- This part is the face of a vacuum suction cup: it touches the work and seals against cartons and boards embossed up to 0.5 mm deep.
- Datum: the flat end of the cup's silicone lip, 24.5 mm outside and 20.5 mm inside. The part is fixed there, airtight, and has no support further in.
- On the same centre line, behind the lip, is a 6 mm throat, in which a fitting with a 3.5 mm bore later sits. All air passes through the part to reach them. A pin standing in the throat can locate the part during assembly.
- The lip first presses it on the work with up to 4.5 N; the vacuum is then 0.6 bar below ambient.
- Trays arrive at up to 120 °C.
- Room: 28 mm across, and 8 mm from the datum to the work.
- Quantity: 50,000 a year, as a cheap wearing part.

Embossing 0.5 mm deep calls for a face that yields under light pressure: 4.5 N on the lip's 141 mm² is only 32 kPa. Soft closed-cell silicone sponge gives 25% at 35 kPa, so 3 mm of it yields about 0.7 mm here. Closed cells keep air from leaking sideways, and silicone stands the 120 °C trays.

A plain flat ring needs no mould. A steel-rule die cuts rim and hole together from 3 mm sheet, which keeps them concentric and the part cheap.

The 25 mm rim stands 0.25 mm beyond the lip all round, so a ring bonded slightly off centre still covers the land. The 6.5 mm hole has 33 mm² of area against 9.6 mm² in the fitting's bore, so it doesn't throttle the air, and it clears a pin that stands in the 6 mm throat. Sealing on real embossed board is still to be tested.

CAD program (CadQuery, mm):

```python
"""Large sponge ring."""

import cadquery as cq

face_d, sponge_t, hole_d = 25, 3, 6.5

result = (
    cq.Workplane("XY")
    .circle(face_d / 2)
    .circle(hole_d / 2)
    .extrude(sponge_t)
)
```
